Two output diodes of a rectifier, 18 W each, are cooled by this part in 14 litres a second of air at 65 to 76 °C, shared with a similar sink opposite; 3,000 a year. Lengths run along the air from its front support stud, heights from the circuit board it stands on, depths from the face that carries the diodes. M3 studs enter 6 from below at 0 and 94, 4.5 behind the face; the diodes' pads, 22 x 28, are centred at 68 and 92, 15.5 up, with M3 clip screws at 36 up. Two cover pins, in bushes of 6 diameter and 5 long, enter the top at 98.5 and 76.5, 11 and 27 in front of the face. Tall parts fill the space before the face up to 45; the cover is at 156.5, and there is room from 20 ahead to 112 behind, 50 before the face and 12 behind it.

The diodes need a flat face low down, while the free space for fins lies above the tall parts. So an upright web 8 thick carries the heat up, and 14 fins reach 42 forward from it, the lowest just under 50 above the board.

At 122 long the fins have 14 x 2 x 0.042 x 0.122 = 0.14 m² of surface. With an assumed 20 W/m²K, 36 W raises them 13 K above the air.

It is a sawn length of 6063-T6 extrusion, with the fins along the air. They taper from 2.3 to 1.5 at a pitch of 7, which leaves gaps of about 5 that an extrusion die can hold, and their tips are rounded.

The top is a shelf 5 thick, to match the length of the bushes, with two 6 mm holes. It ends 4 below the cover, so scatter in the section's height does no harm. The web is tapped M3 right through for the clips, and 10 deep from below for the studs.

The model, in FreeCAD:

```python
"""Secondary sink, in its place in the rectifier.

The diodes' face is at x = 38, with the fins toward +X; the front support stud is at y = 90, with the air along +Y;
the board's top is at z = 10, over the underside of the case's floor at z = 0.
"""

import FreeCAD as App
import Part
from FreeCAD import Vector

H = 168
T = 1.5
INNER_H = H - T
STANDOFF_H = 8
COVER_PINS = [(23.5, 80), (49, 188.5), (65, 166.5)]  # their shanks locate the chassis and a sink
SINK_Y, SINK_L, SINK_WEB, SINK_FOOT, SINK_TOP = 137, 122, 8, 7, 5
SINK_H = INNER_H - 4  # the gap under the cover takes up the extrusion's scatter
SINK_X = 38  # the face that carries the semiconductors
FIN_L, FIN_ROOT, FIN_TIP, FIN_PITCH, FIN_FIRST, FIN_COUNT = 42, 2.3, 1.5, 7, 61, 14
SINK_FEET = [(SINK_X - (SINK_WEB - SINK_FOOT / 2), SINK_Y + dy) for dy in (-47, 47)]
SINK_PINS, BUSH_D = COVER_PINS[1:], 6  # they slide in rubber bushes
CLIP_Z = 36
POWER_T = 2
POWER_TOP = STANDOFF_H + POWER_T
POWER_PARTS = {"D5": 158, "D6": 182}  # reference: y


def sink_seats(height):
    """On the sink's face, `height` over the board at each semiconductor, as (y, z); z is up."""
    return [(y, POWER_TOP + height) for y in POWER_PARTS.values()]


def sink_profile():
    """The web lies left of x = 0, the fins right of it; y is the height over the floor's underside."""
    points = [(-SINK_WEB, POWER_TOP), (SINK_FOOT - SINK_WEB, POWER_TOP), (0, POWER_TOP + 1.5)]
    for i in range(FIN_COUNT):
        y = FIN_FIRST + i * FIN_PITCH
        points += [(0, y - FIN_ROOT / 2), (FIN_L, y - FIN_TIP / 2), (FIN_L, y + FIN_TIP / 2), (0, y + FIN_ROOT / 2)]
    points += [(0, SINK_H - SINK_TOP), (FIN_L, SINK_H - SINK_TOP), (FIN_L, SINK_H), (-SINK_WEB, SINK_H)]
    return points


points = [Vector(SINK_X + x, SINK_Y - SINK_L / 2, y) for x, y in sink_profile()]
part = Part.Face(Part.makePolygon(points + points[:1])).extrude(Vector(0, SINK_L, 0))
part = part.makeFillet(0.6, [e for e in part.Edges if e.BoundBox.YLength > SINK_L / 2])

# tapped M3
seat_holes = [
    Part.makeCylinder(3 / 2, SINK_WEB, Vector(SINK_X, y, z), Vector(-1, 0, 0))
    for y, z in sink_seats(CLIP_Z)
]
foot_holes = [Part.makeCylinder(3 / 2, 10, Vector(x, y, POWER_TOP)) for x, y in SINK_FEET]

bush_holes = [
    Part.makeCylinder(BUSH_D / 2, SINK_TOP + 0.6, Vector(x, y, SINK_H), Vector(0, 0, -1))
    for x, y in SINK_PINS
]

result = part.cut(seat_holes + foot_holes + bush_holes)
Part.show(result)
```
